Heights run from the rear face.

- Job: case of an actuator's output stage; it carries the fixed ring gear and the front output bearing.
- Rear plate: spigot 42.96 mm, 5.5 mm long. Its M2 threads stand 3.5 mm up at −11.25° and each 90° on. A 2 mm pin centred at 21.2 mm radius, 33.75°, rises to 4.3 mm.
- Ring gear, put in from the rear: 39.45 mm across, with a straight knurl, from 5.7 to 16.7 mm, then 36.98 mm to 20.3 mm. Up to 9.7 mm it surrounds a bearing and mustn't be squeezed.
- Front bearing: 37 mm outside, from 20.5 mm forward.
- Cap: seats at 23.5 mm, 46 mm across, with eight M2 screws on a 41 mm circle from 22.5° and a 2 mm pin at 101.25° reaching 3.6 mm in.
- Peak loads: 13.1 N m from the ring; 15 N m torque and 15 N m tilt at the cap.
- Room 52 mm across; 1,500 a year.

Bearing and ring must be coaxial, so the bore steps down from the rear only, 43, 39.7, 39.4 and 37 mm, and can be bored in one clamping. The material is 6061 aluminium, 46 mm outside.

The ring presses into the 39.4 mm step over 6.7 mm and stops on a shoulder. Its 13.1 N m is 665 N at that radius, about 0.8 MPa of mean shear over the seat, which the ring's knurl takes; friction alone would be too little once the housing is warm. Behind the seat the bore is 39.7 mm, so the part of the ring round the bearing stays free.

The 37 mm front bore leaves a 4.5 mm wall for the cap's M2 threads, which are 5 mm deep, with 1 mm of metal inside them (0.7 mm at the bore's chamfer) and 1.5 mm outside. Carried to the front, the 39.4 mm bore would break into those threads.

A groove in the rear skirt takes the plate's pin, and four countersunk radial holes take its screws. Black anodising finishes it.

The part in CadQuery (millimetres):

```python
"""Gear housing."""

import math
import cadquery as cq

BODY_D = 46
COVER_RIM = 1.5
SLEEVE_L = 40.5
PLATE_RIM = 2.5
HOUSING_L = 23.5
MOUNT_PCD = 41
MOUNT_HOLES = 8
SMALL_THREAD = 2
SMALL_CLEAR = 2.2
CSK_D = 4.3
FRONT_ROW, FRONT_ROW_UP = 4, 3.5  # radial screws above the middle plate's rim
SIDE_TURN = -11.25
EDGE, LEAD = 0.2, 0.3  # broken edge, lead-in chamfer
SLIP = 0.04
SPIGOT_D = 43
SKIRT_L = 5.5
SPIGOT_ROOM = 0.2
PIN_D, PIN_L = 2, 6  # clocking pins, ISO 8734 m6, captive in their H7 holes
CAP_PIN_ANGLE, CAP_PIN_IN, PIN_ROOM = 101.25, 2.4, 0.8
SKIRT_PIN_R, SKIRT_PIN_ANGLE, SKIRT_PIN_FLOOR = 21.2, 45, 0.8  # a round key between the middle plate and the gear housing
CAP_TAP_DEPTH = 5
PITCH, TAP_ROOM = {2: 0.4, 2.5: 0.45, 3: 0.5}, 1
OUTPUT_BEARING = (30, 37, 4)  # 6706-2RS, C3; on journals js5, in seats H6
BEARING_SHIM = (35, 37, 0.2)  # lies in the housing's bore under the front outer ring; picked from 0.2 to 0.6, in steps of 0.01, for a preload of 50 to 100 N
NEEDLE_BEARING = (4, 8, 8)  # HK0408: its cup is the raceway; 520 N at peak, of a static rating of 1370 N
CUP_SUNK = 0.2
THRUST_WASHER = (4, 10, 0.3)
CAP_SEAT = 1
RING_D = OUTPUT_BEARING[1]
SECOND_RING_D, RING_NOSE_L, RING_MOUTH = 39.4, 3.6, 0.3  # a rim of 2.6 behind the teeth; its nose passes inside the cap screws
SECOND_FACE = NEEDLE_BEARING[2] + 2 * CUP_SUNK
END_PLAY = 0.1
SECOND_GAP = SECOND_FACE + 2 * (THRUST_WASHER[2] + END_PLAY)
CARRIER_T = 4.8
REAR_BEARING_DOWN = 0.8
Z_SLEEVE = COVER_RIM
Z_PLATE = Z_SLEEVE + SLEEVE_L
Z_HOUSING = Z_PLATE + PLATE_RIM
Z_CAP = Z_HOUSING + HOUSING_L
Z_FLANGE = Z_CAP + CAP_SEAT
Z_FRONT_BEARING = Z_FLANGE - OUTPUT_BEARING[2]
Z_BEARING_SHIM = Z_FRONT_BEARING - BEARING_SHIM[2]
Z_CARRIER = Z_FLANGE - CARRIER_T
Z_POSTS = Z_CARRIER - SECOND_GAP
Z_REAR_BEARING = Z_POSTS - REAR_BEARING_DOWN - OUTPUT_BEARING[2]


def spaced(count, start=0):
    return [start + k * 360 / count for k in range(count)]


def polar(radius, angle):
    return radius * math.cos(math.radians(angle)), radius * math.sin(math.radians(angle))


def on_circle(diameter, angles):
    return [polar(diameter / 2, a) for a in angles]


FRONT_ROW_ANGLES = spaced(FRONT_ROW)
CAP_SCREWS_AT = on_circle(MOUNT_PCD, spaced(MOUNT_HOLES, 180 / MOUNT_HOLES))
CAP_PIN_AT = polar(MOUNT_PCD / 2, CAP_PIN_ANGLE)
HOUSING_GROOVE_AT = polar(SKIRT_PIN_R, SKIRT_PIN_ANGLE + SIDE_TURN)
HOUSING_STEP, HOUSING_SEAT = SKIRT_L + SPIGOT_ROOM, Z_BEARING_SHIM - RING_NOSE_L - Z_HOUSING
HOUSING_MOUTH, HOUSING_GROOVE_L = Z_REAR_BEARING + OUTPUT_BEARING[2] - Z_HOUSING, SKIRT_PIN_FLOOR + PIN_L - PLATE_RIM + PIN_ROOM
HOUSING_OUTLINE = [(SPIGOT_D, 0, LEAD), (BODY_D, 0, EDGE), (BODY_D, HOUSING_L, EDGE), (RING_D, HOUSING_L, LEAD), (RING_D, HOUSING_SEAT, LEAD), (SECOND_RING_D, HOUSING_SEAT),
                   (SECOND_RING_D, HOUSING_MOUTH + LEAD), (SECOND_RING_D + RING_MOUTH, HOUSING_MOUTH), (SECOND_RING_D + RING_MOUTH, HOUSING_STEP, LEAD), (SPIGOT_D, HOUSING_STEP)]


def chamfered(outline):
    """The outline as (radius, height) points, with its chamfers cut."""
    corners, points = [cq.Vector(c[0] / 2, c[1], 0) for c in outline], []
    for k, corner in enumerate(corners):
        if len(outline[k]) > 2:
            points += [corner + (corners[(k + step) % len(corners)] - corner).normalized() * outline[k][2] for step in (-1, 1)]
        else:
            points.append(corner)
    return [(p.x, p.y) for p in points]


def radial(radius, angle, z):
    """A workplane beside the axis whose normal points outward."""
    return cq.Workplane(cq.Plane(origin=(*polar(radius, angle), z), xDir=(0, 0, -1), normal=(*polar(1, angle), 0)))


housing = cq.Workplane("XZ").polyline(chamfered(HOUSING_OUTLINE)).close().revolve(360, (0, 0, 0), (0, 1, 0))

top = cq.Workplane("XY", origin=(0, 0, HOUSING_L))
housing = (
    housing
    .copyWorkplane(top).pushPoints(CAP_SCREWS_AT).hole(SMALL_THREAD, CAP_TAP_DEPTH)
    .copyWorkplane(top).pushPoints(CAP_SCREWS_AT).hole(SMALL_THREAD - PITCH[SMALL_THREAD], CAP_TAP_DEPTH + TAP_ROOM)
    .copyWorkplane(top).pushPoints([CAP_PIN_AT]).cskHole(PIN_D, PIN_D + 2 * LEAD, 90, depth=PIN_L - CAP_PIN_IN + PIN_ROOM)
)

# groove for the middle plate's pin
groove = cq.Workplane("XY").pushPoints([HOUSING_GROOVE_AT]).circle((PIN_D + SLIP) / 2).extrude(HOUSING_GROOVE_L)
housing = housing.cut(groove)

for a in FRONT_ROW_ANGLES:
    side = radial(BODY_D / 2, a + SIDE_TURN, FRONT_ROW_UP)
    housing = housing.copyWorkplane(side).pushPoints([(0, 0)]).cskHole(SMALL_CLEAR, CSK_D, 90, depth=3)

result = housing
```
